A vertical gyro stands in the open on top of the rover and needs a cover against dust, grass and knocks from hands.

Its mounting surface is a flat plate 180 mm square; take its centre as datum. The gyro's base is 102 mm in diameter and 6 mm high, its can 90 mm in diameter with a 4 mm chamfer round the top edge, and its top is 72 mm up. The cable leaves downwards through the plate, so the cover needs no opening for it. Three fixing holes for 4.2 mm screws lie on a 79.5 mm radius, 120 degrees apart. A flat ring, 146.5 mm inside and 172 mm outside, will press the cover's edge down.

It carries nothing but itself. Keep it light, since it sits high on the vehicle. We make a single one, with no press tool.

For a single round cover, spinning needs only a simple mandrel, and 3003 aluminium spins well when soft. Buy the sheet in temper O, not half-hard H14: a blank of about 260 mm has to close in to a 140 mm wall, and H14 is likely to crack on the way. The spinning itself hardens the soft sheet. The sheet is 0.8 mm thick, enough for a shell that carries only itself.

A hemisphere of 70 mm outer radius on a short straight wall gives 105 mm of height. It clears the shoulder of the gyro's can by about 13 mm and the top by 32 mm, so a dent does not reach the instrument. The double curve also stiffens the thin sheet.

At the foot the wall turns out through a 3 mm radius into a flat brim, 172 mm across, the same as the clamping ring. The ring spreads the screws' pressure, so the brim needs no thickening. Three 4.5 mm holes are drilled in it after spinning. The cover is anodised gold.

CAD program (build123d, mm):

```python
"""Dome."""

from math import cos, radians, sin
from build123d import *

Z = Vector(0, 0, 1)
UNDER = (Align.CENTER, Align.CENTER, Align.MAX)


def polar(r, angle):
    return r * cos(radians(angle)), r * sin(radians(angle))


def circle_of(r, count, start=0):
    return [polar(r, start + 360 * k / count) for k in range(count)]


def level(points, z):
    return [(x, y, z) for x, y in points]


CLEAR = {3: 3.4, 4: 4.5, 5: 5.5, 6: 6.6, 8: 9}
DOME_D = 140
DOME_H = 105
DOME_RIM = 172
DOME_T = 0.8
DOME_SCREWS = circle_of(79.5, 3, 90)


def holes(d, depth, out, mouths):
    """Plain holes that go in at the mouths of a face which looks along out."""
    with Locations(*[Plane(p, z_dir=out).location for p in mouths]):
        Cylinder(d / 2, depth, align=UNDER, mode=Mode.SUBTRACT)


r, waist, bend = DOME_D / 2, DOME_H - DOME_D / 2, 3
with BuildPart() as dome:
    with BuildSketch(Plane.XZ):
        with BuildLine():
            for inset in (0, DOME_T):
                CenterArc((0, waist), r - inset, 0, 90)
                Line((r - inset, waist), (r - inset, bend + DOME_T))
                CenterArc((r + bend, bend + DOME_T), bend + inset, 180, 90)
            Polyline((r + bend, 0), (DOME_RIM / 2, 0), (DOME_RIM / 2, DOME_T), (r + bend, DOME_T))
            Line((0, DOME_H), (0, DOME_H - DOME_T))
        make_face()
    revolve(axis=Axis.Z)
    holes(CLEAR[4], DOME_T, -Z, level(DOME_SCREWS, 0))

result = dome.part
```
